This part joins a robot's turning upper body to its base reducer and houses the gears between motor and reducer. Datum: turning axis and reducer flange face, z up.

Reducer: pilot 182 to z 14, eight 9 mm holes on 208. Upper body: underside z 86, bore 284 × 5, twelve M8 threads on 303, slot for an 8 mm dowel. Inside: gear 144 across at z 26 to 38; bearing 65 × 85 × 10 from z 40; lip seal 50 × 65 × 8, top at z 61. Motor: face z 51, 89 off axis, 80 square, pilot 70, four screws on 90; pinion 42 across, down to z 25, and its end screw to z 16. Its leads need a clamp seat, two M4 at 29. Grease is filled from above.

Loads: 1,150 Nm tilting, 680 Nm turning; 9 kNm for an instant. Room: radius 163, but 121 below z 28. 400 a year.

The part is a deep pot with a hub below, so I cast it in A356-T6, parted at its flange, with one core for the well.

The hub has a radius of 118 to 119 mm, inside the 121 allowed, and leaves thick metal for the reducer's screws. In the 9 kNm shock the worst one takes 4 × 9,000 / (8 × 0.208) = 21.6 kN, which a class 12.9 M8 can clamp. It engages 25 mm of thread because the metal is aluminium.

The well's wall is about 6.4 mm and its floor 11 mm. The motor sinks into it, beside a boss for the seal. A flange 14 mm thick with a 283.92 mm spigot centres the upper body; the dowel only sets the angle.

The pilot, gear room and bearing seat are bored from below in line. Grease goes in through a plugged M12 hole in the floor.

CAD program (build123d, mm):

```python
"""Gear case. The reducer's flange face lies at z = 99 here, so the brief's heights are 99 less."""

import math
from functools import cache
from typing import NamedTuple
from build123d import *

CUT = Mode.SUBTRACT
FRONT = (1, 0, 0)
UP = (0, 0, 1)
DOWN = (0, 0, -1)
INSERT_D, INSERT_LENGTH = 6, 8  # slotted brass thread insert M4; this part has none
PITCH = {3: 0.5, 4: 0.7, 5: 0.8, 6: 1, 8: 1.25, 10: 1.5, 12: 1.5, 14: 2, 16: 1.5}  # M12 and M16 are fine threads
CLEARANCE = {3: 3.4, 4: 4.5, 5: 5.5, 6: 6.6, 8: 9, 10: 11, 14: 15}
COUNTERBORE = {3: 6, 4: 8, 5: 10, 6: 11, 8: 15, 10: 18, 14: 24}
FIT, PRESS, LEAD = 0.04, 0.01, 0.5  # off a spigot, interference of a bearing ring (all have C3 play), lead-in chamfer
DRAFT = 1.1


def facing(origin, way):
    """A plane that looks along way."""
    return Plane(origin, x_dir=(0, way[0], 0) if abs(way[0]) == 1 else FRONT, z_dir=way)


def polar(radius, angle):
    return radius * math.cos(math.radians(angle)), radius * math.sin(math.radians(angle))


def ring(d, count, start=0.0):
    return tuple(polar(d / 2, start + k * 360 / count) for k in range(count))


def oblong(x0, x1, y0, y1, r):
    return [(x0, y0, r), (x1, y0, r), (x1, y1, r), (x0, y1, r)]


class Holes(NamedTuple):
    """Like holes in a face. kind: drill, ream or tap; sink: a counterbore's diameter and depth."""
    face: Plane
    spots: tuple
    d: float
    depth: float
    kind: str = "drill"
    through: bool = True
    sink: tuple = ()

    @property
    def core(self):
        return round(self.d - PITCH[self.d] + 0.01, 1) if self.kind == "tap" else self.d

    @property
    def drilled(self):
        return self.depth + (2.5 * PITCH[self.d] if self.kind == "tap" else self.kind == "ream") * (not self.through)

    def places(self, lift=0.0):
        return [self.face.location * Pos(x, y, lift) for x, y in self.spots]

    def seen_from(self, place):
        return self._replace(face=Plane(place.inverse() * self.face.location))


class Bolts(NamedTuple):
    """Like screws. The thread begins at face; grip is what lies between it and the heads."""
    face: Plane
    spots: tuple
    size: int
    length: float
    grip: float
    washer: float = 0  # thickness of a captive one

    def tapped(self, through=0.0):
        depth = through or math.ceil(self.length - self.grip - self.washer + 1.6 * PITCH[self.size])
        return Holes(self.face, self.spots, self.size, depth, "tap", bool(through))

    def for_inserts(self):
        return self.tapped()._replace(d=INSERT_D, depth=INSERT_LENGTH + 0.5)

    def clear(self, sunk=0.0, across=0.0):
        sink = (across or COUNTERBORE[self.size], sunk) if sunk else ()
        return Holes(self.face.offset(self.grip + sunk), self.spots, CLEARANCE[self.size], self.grip + sunk, sink=sink)

    def places(self):
        return self.tapped().places(self.grip)


class Pins(NamedTuple):
    """Like dowels, pressed by sunk into the piece behind face, and sliding in the piece before it."""
    face: Plane
    spots: tuple
    d: int
    length: int
    sunk: float

    def seats(self, through=0.0):
        return Holes(self.face, self.spots, self.d, through or self.sunk + 0.5, "ream", bool(through))

    def mates(self, through=0.0):
        face = Plane(self.face.origin, self.face.x_dir, -self.face.z_dir)
        return Holes(face, tuple((x, -y) for x, y in self.spots), self.d, through or self.length - self.sunk + 1, "ream", bool(through))


class Seat(NamedTuple):
    """A stepped bore: (diameter, depth) from the face inward. A depth of 0 is a spot face."""
    face: Plane
    steps: tuple
    through: bool = True
    opening: float = 0  # what is cast open in its floor
    sharp: bool = False  # no chamfer mill reaches its mouth

    @property
    def lead_ins(self):
        """A mouth is chamfered where the shoulder round it leaves room."""
        return [bool(depth) and (wider - d > 11 if before else not self.sharp) for (wider, before), (d, depth) in zip(((0, 0), *self.steps), self.steps)]


class Servo(NamedTuple):
    """AC servo motor: mounting face at z = 0, shaft along +z, plugs toward -x."""
    frame: float
    flange: float
    pilot: tuple  # diameter, height
    circle: float
    screw: int
    shaft: tuple  # diameter, length
    key: int  # width
    ends: tuple  # of stator, brake and encoder, behind the face
    cap: float  # width of the encoder
    plugs: tuple  # on stator, brake, encoder: distance behind the face, length, width, reach from the axis
    shoulder: tuple = ()  # on the shaft: diameter, z of its face


class Reducer(NamedTuple):
    """Reducer unit: the flange lies between z = 0 and its thickness, the output faces +z."""
    flange: tuple  # diameter, thickness
    rear: tuple  # pilot behind the flange: diameter, length
    nose: tuple  # pilot before it: diameter, the z where it ends
    output: tuple  # diameter, z of its face
    case_spots: tuple
    case_screw: int
    output_spots: tuple
    output_screw: int
    output_thread: float
    inside: tuple  # cycloidal: bore, length of the carrier behind z = 0; strain wave: cup, centre hole
    port: tuple = ()  # grease passage in the output face: x, y, bore of its O-ring


def level(z, way=UP):
    return facing((0, 0, z), way)


SERVO_750 = Servo(80, 8, (70, 3), 90, 5, (19, 35), 6, (93, 125, 160), 80, ((74, 26, 18, 58), (107, 22, 18, 58), (139, 26, 18, 58)))
RV_50C = Reducer((222, 20), (182, 14), (182, 38), (150, 44), ring(208, 8, 22.5), 8, ring(120, 9), 10, 18, (66, 16), (0, 0, 98))
J1_SEAL = (50, 65, 8)
B_6813 = (65, 85, 10)
PLUG_D = 12
LEADS_D = 14
SADDLE_STRIP = 1.5
SADDLE_FEET = 15
LEAD_SADDLE_PAD = oblong(-21, 21, -9, 9, 3)
J1_OUTPUT_Z = 55
J1_CASE_Z = J1_OUTPUT_Z + RV_50C.output[1]
MODULE = 2
WHEEL_TEETH = 70
PINION_TEETH = 19
J1_OFFSET = MODULE * (WHEEL_TEETH + PINION_TEETH) / 2
TURRET_Z, WELL_FLOOR, WELL_HUB_R, WELL_R, WELL_FLANGE, WELL_PILOT = 185, (139, 150), 118, (136, 143), (160, 14), (284, 4)
SEAL_BOSS = (92, 160)
J1_REDUCER = level(J1_CASE_Z, DOWN).location
J1_MOTOR = facing((-J1_OFFSET, 0, WELL_FLOOR[1]), DOWN).location * Rot(0, 0, 90)  # lifts out upward
J1_CASE_BOLTS = Bolts(Plane(J1_REDUCER), RV_50C.case_spots, 8, 45, RV_50C.flange[1])
J1_MOTOR_BOLTS = Bolts(facing(J1_MOTOR.position, UP), ring(SERVO_750.circle, 4, 45), 5, 16, SERVO_750.flange)
J1_SADDLE_BOLTS = Bolts(Plane(Rot(0, 0, 48) * Pos(60, 0, SEAL_BOSS[1] + 1)), ring(LEADS_D + SADDLE_FEET, 2), 4, 8, SADDLE_STRIP)
WELL_BOLTS = Bolts(level(TURRET_Z, DOWN), ring(303, 12, 15), 8, 25, WELL_FLANGE[1])
TURRET_PINS = Pins(level(TURRET_Z), ring(303, 12)[3:4], 8, 20, 11)
WELL_SEATS = [Seat(Plane(J1_REDUCER), ((2 * WELL_HUB_R + 2, 0), (RV_50C.rear[0], 18), (150, 40), (B_6813[1] - 2 * PRESS, 50.3), (78, 51), (56, 53))),
              Seat(level(SEAL_BOSS[1]), ((J1_SEAL[1], J1_SEAL[2]),), False),
              Seat(J1_MOTOR_BOLTS.face, ((SERVO_750.pilot[0], 4), (46, 37)), False)]
J1_FILL = Holes(level(WELL_FLOOR[1]), ((40, -48),), PLUG_D, WELL_FLOOR[1] - WELL_FLOOR[0], "tap")
WELL_CLAMP_HOLES = Holes(level(WELL_FLOOR[1]), ring(208, 4, 45), 9, WELL_FLOOR[1] - J1_CASE_Z)  # they hold it while it is bored
WELL_HOLES = [WELL_BOLTS.clear(), WELL_CLAMP_HOLES, J1_CASE_BOLTS.tapped(), J1_MOTOR_BOLTS.tapped(J1_FILL.depth), J1_FILL, J1_SADDLE_BOLTS.tapped(),
              TURRET_PINS.seats(WELL_FLANGE[1])]


def outline(corners):
    """A polygon of corners (x, y) or (x, y, radius)."""
    with BuildSketch() as shape:
        Polygon(*(c[:2] for c in corners), align=None)
        for x, y, radius in (c for c in corners if len(c) == 3):
            fillet(shape.vertices().sort_by_distance((x, y, 0))[0], radius)
    return shape.sketch


def prism(plane, sketch, start, end, mode=Mode.ADD, taper=0.0):
    """Extrudes a sketch from start to end along the plane's normal."""
    extrude(plane.offset(start) * sketch, amount=abs(end - start), dir=plane.z_dir * math.copysign(1, end - start), taper=taper, mode=mode)


def across(sketch, y0, y1, mode=Mode.ADD, taper=0.0):
    """Extrudes a side view (x, z) from y0 to y1."""
    prism(Plane.XZ, sketch, -y0, -y1, mode, taper)


def turned(profile, plane=Plane.XY, mode=Mode.ADD):
    """Revolves corners (radius, z) about the plane's normal."""
    revolve(plane.location * (Plane.XZ * outline(profile)), Axis(plane.origin, plane.z_dir), mode=mode)


def bore(seats):
    """Cuts stepped seats, each mouth with its lead-in."""
    for seat in seats:
        line, mouth = [], 0
        for (d, depth), lead_in in zip(seat.steps, seat.lead_ins):
            line += [(d / 2 + LEAD, -mouth), (d / 2, -mouth - LEAD)] if lead_in else [(d / 2, -mouth)]
            line += [(d / 2, -depth)] * bool(depth)
            mouth = depth
        turned([(0, 12), (line[0][0], 12), *line, (0, -mouth)], seat.face, CUT)


def drill(patterns):
    """Cuts patterns of holes; blind ones end in the drill's point."""
    for holes in patterns:
        r, core, end = holes.d / 2, holes.core / 2, holes.depth + 0.3 * holes.through
        line = [(holes.sink[0] / 2, 0), (holes.sink[0] / 2, -holes.sink[1]), (r, -holes.sink[1])] if holes.sink else [(r, 0)]
        line += [(r, -end)] + [(core, -end), (core, -holes.drilled)] * (holes.drilled > end)
        with BuildPart(mode=Mode.PRIVATE) as tool:
            turned([(0, 0), *line, (0, -end if holes.through else -holes.drilled - 0.6 * core)])
        with Locations(*holes.places()):
            add(tool.part, mode=CUT)


@cache
def well_casting():
    """Parted at the upper face of its flange."""
    (inner, outer), (flange_r, flange), (low, high) = WELL_R, WELL_FLANGE, WELL_FLOOR
    spigot, top, boss = (WELL_PILOT[0] - 2 * FIT) / 2, TURRET_Z + WELL_PILOT[1], SEAL_BOSS[0] / 2
    with BuildPart() as well:
        turned([(0, J1_CASE_Z), (WELL_HUB_R, J1_CASE_Z), (WELL_HUB_R + 1, low, 5), (outer - 1, low, 8), (outer, TURRET_Z - flange, 1.5),
                (flange_r - 0.4, TURRET_Z - flange, 1.5), (flange_r, TURRET_Z), (spigot, TURRET_Z), (spigot, top - LEAD), (spigot - LEAD, top),
                (inner + 1, top), (inner, high, 2), (boss, high, 2), (boss - 0.4, SEAL_BOSS[1], 3), (0, SEAL_BOSS[1])])
        prism(J1_SADDLE_BOLTS.face, outline(LEAD_SADDLE_PAD), 0, -12, taper=-2 * DRAFT)
    return well.part


with BuildPart() as well:
    add(well_casting())
    bore(WELL_SEATS)
    drill(WELL_HOLES)

result = well.part
```
